- Upper surface of a drone's left outer wing panel, 683 mm long from the crank to the tip.
- Datum: crank plane and its leading edge. Chord 348 mm there and 245 mm at the tip; the tip's leading edge lies 55 mm further forward.
- Section: four-digit thickness form, 40 mm thick at the crank and 26 mm at the tip before the blunt trailing edge and the seam add 1 mm, with a tail that rises 1 in 20. The trailing edge is 2.6 mm thick with both skins.
- A joining piece shows for 3.86 mm outboard of the crank plane, then runs on under the skin to 16 mm.
- Foam core below: walls at most 25 mm apart, with solid strips along both edges.
- A carbon spar runs through the core and is bonded to it. The skins are bonded on at 45 °C.
- The lower skin meets this one on the chord plane. The tip must be closed.
- Air load: 500 Pa locally. Sun and rain.
- 20 a year, by a shop that cannot laminate.

The core carries the shape, so the skin only has to stay smooth between walls 25 mm apart. ASA sheet, formed to 0.45 mm, does that. With a modulus of 2,000 MPa, a strip held at both walls sags 0.0005 × 25⁴ / (384 × 2,000 × 0.45³ / 12) = 0.03 mm. Heat asks more of it. ASA grows by about 0.01% per degree and the carbon spar hardly at all, and the skin buckles between the walls when it is squeezed by about 4 × π² / (12 × (1 − 0.35²)) × (0.45 / 25)² = 0.12%. That is 12 °C above the temperature at which it was bonded. Bonded at 20 °C, it would ripple in the sun from about 32 °C; bonded at 45 °C, it is taut when cooler and stays smooth to about 57 °C. ASA also stands sunlight well and is formed over one simple tool, which suits 20 a year.

The skin starts 4 mm outboard of the crank plane, leaving 0.14 mm for glue beside the joining piece. It then laps that piece for 12 mm.

The tip wall is formed in one with the skin, so no separate cap is needed. It leans in by 8 degrees to release from the tool. At the trailing edge the sheet turns down 1.2 mm to the seam. It stops 0.12 mm above the chord plane, half of the bond line to the lower skin. White paint keeps the panel cooler in the sun.

The part in build123d (millimetres):

```python
"""Left upper outer wing skin.

x runs outboard from the crank plane, y aft and z up from the chord plane. The leading edge at the crank lies at y = 170.
"""

import functools
import math
from build123d import *

SKIN = 0.45
SEAM = 0.12  # half of the bond line between two skins
HALF_SPAN = 2000
CRANK_X = 1350
ANHEDRAL = 18
OUTER_SPAN = round((HALF_SPAN - CRANK_X) / math.cos(math.radians(ANHEDRAL)))
TRAILING_EDGE = 2.6
CRANK_BAND = 4
TIP_DRAFT = 8  # on the closed ends of formed skins
CAMBER, REFLEX_RUN = (0.015, 0.05), (0.3, 0.7)  # the hump, and the rise of the flat tail that trims the wing at any payload; the shares of chord that lead into it
OUTER = (CAMBER, ((0, 170, 518, 40), (OUTER_SPAN, 115, 360, 26)))


def tan(angle):
    return math.tan(math.radians(angle))


def station(panel, x):
    """Leading edge, trailing edge and thickness of a panel at x."""
    rows = panel[1]
    a, b = next(((a, b) for a, b in zip(rows, rows[1:]) if x <= b[0]), rows[-2:])
    return [p + (q - p) * (x - a[0]) / (b[0] - a[0]) for p, q in zip(a[1:], b[1:])]


def foil_point(panel, x, v, side, inset=0.0):
    """A point v squared of the chord behind the leading edge, inset below the surface: NACA four-digit thickness on a reflexed camber line."""
    lead, trail, thick = station(panel, x)
    chord, (hump, rise), (start, flat) = trail - lead, panel[0], REFLEX_RUN

    def surface(v):
        u = v * v
        half = 5 * thick * (0.2969 * v - 0.126 * u - 0.3516 * u**2 + 0.2843 * u**3 - 0.1036 * u**4) + (TRAILING_EDGE / 2 - SEAM) * u
        blend = min(max((u - start) / (flat - start), 0), 1)
        camber = chord * (hump * 9.48 * u / flat * max(1 - u / flat, 0) ** 3 - rise * (1 - u) * blend**2 * (3 - 2 * blend))
        return Vector(x, lead + (chord - 0.6 - 0.7 * inset) * u, camber + side * (half + SEAM))

    way = (surface(v + 1e-4) - surface(v - 1e-4)).normalized()
    return surface(v) + Vector(0, way.Z, -way.Y) * side * inset


def foil_edge(panel, x, side, inset=0.0, start=0.0, end=1.0, steps=28):
    point = lambda k: foil_point(panel, x, start + (end - start) * k / steps, side, inset)
    ways = [(point(k + 0.01) - point(k - 0.01)) * 50 for k in (0, steps)]
    return Edge.make_spline([point(k) for k in range(steps + 1)], ways, parameters=list(range(steps + 1)), scale=False)


def lines(*points):
    return [Edge.make_line(a, b) for a, b in zip(points, points[1:])]


def foil_wire(panel, x, inset=0.0, start=0.0, end=1.0):
    top, bottom = (foil_edge(panel, x, side, inset, start, end) for side in (1, -1))
    return Wire([top, *lines(top @ 1, bottom @ 1), bottom, *lines(bottom @ 0, top @ 0)])


def foil_body(panel, xs, inset=0.0, start=0.0, end=1.0, ruled=True):
    return Solid.make_loft([foil_wire(panel, x, inset, start, end) for x in xs], ruled)


def skin_wire(outer, inner, trail):
    """The section of one skin: its two faces, turned down to the seam at the trailing edge."""
    rim = lambda y: Vector((outer @ 0).X, y, (outer @ 0).Z)
    return Wire([outer, *lines(outer @ 1, rim(trail), rim(trail - 1.1 * SKIN), inner @ 1), inner, *lines(inner @ 0, outer @ 0)])


def skin_body(panel, xs, side):
    return Solid.make_loft([skin_wire(foil_edge(panel, x, side), foil_edge(panel, x, side, SKIN), station(panel, x)[1]) for x in xs], True)


def skin_end(x, way, side, draft):
    """A plane that leans in over the skin, which lies toward way from x."""
    return Plane((x, 0, 0), z_dir=(way, 0, -side * tan(draft)))


@functools.cache
def make_outer_skin(side):
    tip = skin_end(OUTER_SPAN, -1, side, TIP_DRAFT)
    with BuildPart() as skin:
        add(foil_body(OUTER, (OUTER_SPAN - 12, OUTER_SPAN + 2), SKIN / 2))
        split(bisect_by=Plane((0, 0, side * SEAM), z_dir=(0, 0, side)))
        split(bisect_by=tip.offset(SKIN), keep=Keep.BOTTOM)  # the wall that closes the tip
        add(skin_body(OUTER, (CRANK_BAND, OUTER_SPAN + 5), side))
        split(bisect_by=tip)
    return skin.part


result = make_outer_skin(1)
```
